When a robot vacuum's bumper is knocked on its left, this part tells an optical switch, and it also pushes the bumper out again; 40,000 are needed a year. From its pivot, a flanged bush 5.9 mm across and 3.2 mm high on a post's top (x outboard, y rearward, z up), a bumper rib 2.2 mm thick meets it at x 24, y -19.5 and moves 4 mm rearward, and a coil spring of 4.7 mm inside pushes forward on it at x 24 with 1 to 2.5 N, from a seat at y 15 and with 15 mm of length. The switch's beam crosses at x 13, y -2 in a 5 mm slot between z -1.6 and -7.3, and must open early in the stroke; a fixed rib at x 17 ends, at the lever's height, at y -6.9, and the bumper is fitted from above.

The lever swings at every knock on a dry bush, so it is moulded in acetal, which slides well without grease. The bush is acetal too, a pair that wears faster, but the load is slight. It is 3 mm thick, which leaves 0.2 mm under the bush's flange.

- Bumper and spring act on one line, 24 mm from the pivot, so they nearly cancel and the pivot is hardly loaded.
- A flag, 1.6 mm thick, hangs 6.5 mm down into the slot and reaches 0.75 mm past the beam. It clears the beam after 0.75 x 24/13 = 1.4 mm of the bumper's 4 mm.
- A tongue, 3.2 mm wide and 3 mm long, enters the spring and keeps it in place.
- The spring holds the arm against the fixed rib until the bumper is on.
- The tip's upper front edge is chamfered, so that the bumper's rib slides down past it and presses the lever back by itself.

CAD program (OpenSCAD, mm):

```openscad
// Left lever.

$fn = 96;
eps = 0.01;

DRAFT = 1;
GUIDE_D = 6;
LEVER_TIP = [24, -17];
LEVER_ELBOW = [24, -4];
LEVER_FLAG = [13, -2];
LEVER_R = 2.5;
FLAG_COVER = 0.75;
LEVER_PAD = 4;  // from the elbow to the face that the spring presses
LEVER_LEAD = 1.2;
LEVER_T = 3;

x = LEVER_ELBOW[0];
y = LEVER_ELBOW[1];
tip = LEVER_TIP[1] - LEVER_R;

module rect(x0, x1, y0, y1, r = 0) {
    offset(r = r) offset(delta = -r)
        translate([x0, y0]) square([x1 - x0, y1 - y0]);
}

module link(a, b, ra, rb) {
    hull() {
        translate(a) circle(ra);
        translate(b) circle(rb);
    }
}

// A w by h block that hangs down from z = 0; the draft narrows it on the way.
module flag(w, h, depth) {
    inset = 2 * depth * tan(DRAFT);
    mirror([0, 0, 1])
        linear_extrude(depth, scale = [(w - inset) / w, (h - inset) / h])
            square([w, h], center = true);
}

// A hole up through the plate, with a lead-in at the top.
module bore(d, depth, lead = 0.3) {
    translate([0, 0, -eps]) cylinder(d = d, h = depth + 2 * eps);
    translate([0, 0, depth - lead])
        cylinder(r1 = d / 2, r2 = d / 2 + lead + eps, h = lead + eps);
}

difference() {
    union() {
        linear_extrude(LEVER_T) {
            link([0, 0], LEVER_ELBOW, 5.5, 3);
            link(LEVER_ELBOW, LEVER_TIP, LEVER_R, LEVER_R);
            rect(x - 4, x + 4, y - 1, y + LEVER_PAD);
            rect(x - 1.6, x + 1.6, y, y + LEVER_PAD + 3, 0.6);  // the spring's pilot
        }
        translate([LEVER_FLAG[0], LEVER_FLAG[1] - FLAG_COVER + 2, 0])
            flag(1.6, 4, 6.5);
    }
    bore(GUIDE_D + 0.15, LEVER_T);

    // the lead-in across the tip
    translate([x - 4, 0, 0]) rotate([90, 0, 90]) linear_extrude(8)
        polygon([[tip - 1, 2 - LEVER_LEAD], [tip + LEVER_LEAD + 1, 4], [tip - 1, 4]]);
}
```
